A mower's front axle beam joins two steering units to the chassis. Datum: middle of its underside, y across the machine, mm.

Requirements:
- Chassis bosses below, with M5 inserts at (±10, ±89).
- Steering units stand on top, at z 25. Each has four M5 threads, at x ±10 and y 105 and 121 on its side, open downward, and two 3 mm dowels at x ±14.5, y 129.
- A fairing is held on top by 4.2 mm thread-forming screws at (0, ±75).
- Each unit's 51 mm neck hangs down round its kingpin at y ±175.
- Room behind the centre line: 28 mm.
- Loads at a kingpin: 180 N upward, and 100 N lengthwise at the ground, 196 mm below the datum.
- Outdoors, wet grass. 2,000 a year, with no budget for a die.

With no money for a die, standard box section is the natural start: 40 x 25 mm with a 3 mm wall, in 6063-T6, sawn to 296 mm, drilled in a jig and anodised. The 25 mm height matches the two seats, and the ends stop 1.5 mm short of the necks.

The upward load bends it most at the chassis screws: 180 N x 86 mm = 15.5 N m. With the holes taken out, that section has a modulus of about 1.5 cm3, so the stress is near 10 MPa. The push at the ground twists the beam by 100 N x 0.21 m = 21 N m. A closed tube takes that at about 4 MPa, where an open channel would wind up.

The heads of the M5 screws sit inside the tube. Each of their holes therefore has a 10 mm hole in the opposite wall, through which head and key pass.

The model, in build123d:

```python
"""Front beam. Here z starts at the ground, 196 below the brief's datum; x and y are the brief's."""

import math
from functools import cache
from build123d import *

KINGPIN_AT = 175  # half of the wheelbase and of the kingpins' track
PILOT = {2.2: 1.7, 2.9: 2.3, 3.5: 2.8, 4.2: 3.3}  # holes for thread-forming screws
CLEAR = {2.2: 2.7, 2.9: 3.4, 3: 3.4, 3.5: 4.2, 4: 4.5, 4.2: 5, 5: 5.5}
FAIRING_SCREW_Y = 75
BEAM_W, BEAM_H, BEAM_WALL, BEAM_CORNER, BEAM_HALF, BEAM_Z = 40, 25, 3, 1, 148, 196
BEAM_TOP, PIVOT_Z = BEAM_Z + BEAM_H, BEAM_Z + BEAM_H / 2
BEAM_BOLTS = [(x, y) for x in (-10, 10) for y in (-89, 89)]
DOWEL_HOLE = 3.05
CASE_BOLTS = [(x, y) for x in (-10, 10) for y in (54, 70)]
BEAM_DOWELS = [(-14.5, 46), (14.5, 46)]


def tan(degrees):
    return math.tan(math.radians(degrees))


def polar(r, degrees):
    return r * math.cos(math.radians(degrees)), r * math.sin(math.radians(degrees))


def turned_by(points, degrees):
    c, s = polar(1, degrees)
    return [(x * c - y * s, x * s + y * c) for x, y in points]


def shifted(points, dx, dy):
    return [(x + dx, y + dy) for x, y in points]


def panel(w, d, radius=0, at=(0, 0)):
    with BuildSketch() as sketch:
        with Locations(at):
            RectangleRounded(w, d, radius) if radius else Rectangle(w, d)
    return sketch.sketch


def prism(sketch, start, end, draft=0, mode=Mode.ADD, on=Plane.XY):
    """Extrudes the sketch between two levels of a plane; with draft it narrows toward the end."""
    way = on.z_dir * (1 if end > start else -1)
    faces = [f if f.normal_at().dot(way) > 0 else -f for f in (on.offset(start).location * sketch).faces()]
    return extrude(faces, amount=abs(end - start), taper=draft, mode=mode)


def pocket(sketch, start, end, draft=0, on=Plane.XY):
    return prism(sketch, start, end, draft, Mode.SUBTRACT, on)


def posts(places, d, start, end, draft=0, mode=Mode.ADD, on=Plane.XY):
    """Round bosses between two levels; with draft they narrow toward the end."""
    way, height = on.z_dir * (1 if end > start else -1), abs(end - start)
    planes = [Plane(on.from_local_coords((x, y, start)), x_dir=on.x_dir, z_dir=way) for x, y in places]
    with Locations(*planes):
        if draft:
            Cone(d / 2, d / 2 - height * tan(draft), height, align=(Align.CENTER, Align.CENTER, Align.MIN), mode=mode)
        else:
            Cylinder(d / 2, height, align=(Align.CENTER, Align.CENTER, Align.MIN), mode=mode)


def bores(places, d, start, end, draft=0, on=Plane.XY):
    posts(places, d, start, end, draft, Mode.SUBTRACT, on)


ALONG_Y = Plane(origin=(0, 0, 0), x_dir=(1, 0, 0), z_dir=(0, -1, 0))  # (x, z); its levels are -y
FAIRING_SCREWS = [(KINGPIN_AT, -FAIRING_SCREW_Y), (KINGPIN_AT, FAIRING_SCREW_Y)]
BEAM_MODULE_HOLES, BEAM_DOWEL_HOLES = (shifted(holes, 0, -KINGPIN_AT) + shifted(turned_by(holes, 180), 0, KINGPIN_AT) for holes in (CASE_BOLTS, BEAM_DOWELS))
ACCESS_D = 10


@cache
def beam_tube():
    """Along y, with holes for the steering units' dowels and screws, whose heads lie inside."""
    with BuildPart() as beam:
        prism(panel(BEAM_W, BEAM_H, BEAM_CORNER, (0, PIVOT_Z)), -BEAM_HALF, BEAM_HALF, on=ALONG_Y)
        pocket(panel(BEAM_W - 2 * BEAM_WALL, BEAM_H - 2 * BEAM_WALL, at=(0, PIVOT_Z)), -BEAM_HALF, BEAM_HALF, on=ALONG_Y)
        bores(BEAM_MODULE_HOLES, CLEAR[5], PIVOT_Z, BEAM_TOP)
        bores(BEAM_DOWEL_HOLES, DOWEL_HOLE, PIVOT_Z, BEAM_TOP)
        bores(BEAM_MODULE_HOLES, ACCESS_D, BEAM_Z, PIVOT_Z)
    return beam.part


with BuildPart() as beam:
    add(beam_tube())
    bores(BEAM_BOLTS, CLEAR[5], BEAM_Z, PIVOT_Z)
    bores(BEAM_BOLTS, ACCESS_D, PIVOT_Z, BEAM_TOP)
    bores(shifted(FAIRING_SCREWS, -KINGPIN_AT, 0), PILOT[4.2], PIVOT_Z, BEAM_TOP)

result = beam.part
```
